Job: lead the dirty water from the pool floor into the robot's filter, 12 m³/h, and pick up sand while the robot drives over tiles, steps and pebbles. 30,000 a year.

Heights are above the pool floor; x is from the middle and y rearward. The robot's floor pan has a recess at x ±86, y -80.6 to -17.6, from z 24 up to 27. Inside it is an opening at x ±75.2, y -75.2 to -25.8, through a 2.5 mm wall. Above, the filter basket rests with its underside at z 37; its inlet is x ±70, y -70 to -28.

The part must go in from below and stay there without loose hardware. Whatever hangs under the pan must give way to a pebble and spring back, in chlorinated water up to 35 °C.

Suction at the floor depends on how narrow the gap is. Through the throat, 146 x 45 mm, 12 m³/h runs at only 0.5 m/s. So lips hang down to 6 mm above the pool floor. Two lips of 145 mm and two side fins of about 56 mm leave some 24 cm² below them, and the slits and corners add about 5 cm². There the water still reaches over 1 m/s.

Those lips must bend over pebbles, so the whole piece is TPE, in one moulding. Each lip is slit into six tabs. A stone lifts one tab and the others keep sealing.

A 2.5 mm flange lies in the pan's recess. The throat, with 2 mm walls, rises to z 37, where it meets the basket, so little water gets past the filter.

Four barbs, each 10 mm long and 0.8 mm proud, snap over the pan's upper face. TPE is soft enough for them to strip out of the cavity once the core has left the throat and its walls can bend inward, so the mould needs no slides.

The part in CadQuery (millimetres):

```python
"""Slot surround."""

import cadquery as cq

WALL = 2.5
DRAFT = 1  # degrees, on walls
FLOOR_Z = 24
RECESS = 3
SLOT_X, SLOT_Y = 86, (-80.6, -17.6)
THROAT_X, THROAT_Y, THROAT_TOP, THROAT_WALL = 73, (-73, -28), 37, 2
LIP_X, LIP_Y, LIP_Z, LIP_TABS, SLIT_W, SIDE_FIN_X = 72.4, (-74, -24.8), 6, 6, 1.2, 77.5


def blocks(boxes, root, tip, corner=0.0, draft=DRAFT):
    """Pads, ribs or pockets along z. Each box (x0, x1, y0, y1) is their size at the root; they narrow toward the tip."""
    way = 1 if tip > root else -1
    plan = cq.Sketch()
    for x0, x1, y0, y1 in boxes:
        plan = plan.push([((x0 + x1) / 2, way * (y0 + y1) / 2)]).rect(abs(x1 - x0), abs(y1 - y0)).reset()
    if corner:
        plan = plan.vertices().fillet(corner).reset()
    plane = cq.Plane(origin=(0, 0, root), xDir=(1, 0, 0), normal=(0, 0, way))
    return cq.Workplane(plane).placeSketch(plan).extrude(abs(tip - root), taper=draft)


def about(spots, width, length):
    return [(x - width / 2, x + width / 2, y - length / 2, y + length / 2) for x, y in spots]


def both_sides(x0, x1, y0, y1):
    return [(x0, x1, y0, y1), (-x1, -x0, y0, y1)]


low, top, t = FLOOR_Z + RECESS - WALL, FLOOR_Z + RECESS, THROAT_WALL
(y0, y1), (f0, f1) = THROAT_Y, (SLOT_Y[0] + 0.6, SLOT_Y[1] - 0.7)
slits = [((k - LIP_TABS / 2) * (2 * LIP_X + 2) / LIP_TABS, y) for k in range(1, LIP_TABS) for y in LIP_Y]
surround = (
    blocks([(-SLOT_X + 2, SLOT_X - 2, f0, f1)], top, low, 1)
    .union(blocks([(-THROAT_X - t, THROAT_X + t, y0 - t, y1 + t)], top, THROAT_TOP, 1))
    .cut(blocks([(-THROAT_X, THROAT_X, y0, y1)], low - 1, THROAT_TOP + 1))
    .union(blocks([(-LIP_X, LIP_X, y - 0.95, y + 0.95) for y in LIP_Y], low + 0.3, LIP_Z))
    .cut(blocks(about(slits, SLIT_W + 0.3, 4), LIP_Z - 1, low - 4))
)

fin = [(f0 + 0.3, low + 0.5), (f0 + 1, LIP_Z + 8), (f0 + 5, LIP_Z + 1), (f1 - 0.9, LIP_Z), (f1 - 0.3, low + 0.5)]
fin_profile = cq.Workplane("YZ").polyline(fin).close().extrude(100, both=True)
for side in (1, -1):
    blade = blocks(about([(side * SIDE_FIN_X, (f0 + f1) / 2)], 2.2, 70), low + 0.5, LIP_Z - 1)
    surround = surround.union(blade.intersect(fin_profile))
    barb = [
        (side * (THROAT_X + t - 0.5), top + WALL + 0.05),
        (side * (THROAT_X + t + 0.8), top + WALL + 0.05),
        (side * (THROAT_X + t - 0.5), THROAT_TOP - 1),
    ]
    for y in (y0 + 8, y1 - 8):
        surround = surround.union(
            cq.Workplane("XZ", origin=(0, y, 0)).polyline(barb).close().extrude(5, both=True)
        )

ribs = [box for y in (-61, -55.5, -31, -27.5) for box in both_sides(SIDE_FIN_X, SLOT_X - 2.5, y - 0.6, y + 0.6)]
surround = surround.union(blocks(ribs, low + 0.3, low - 1.2))

result = surround
```
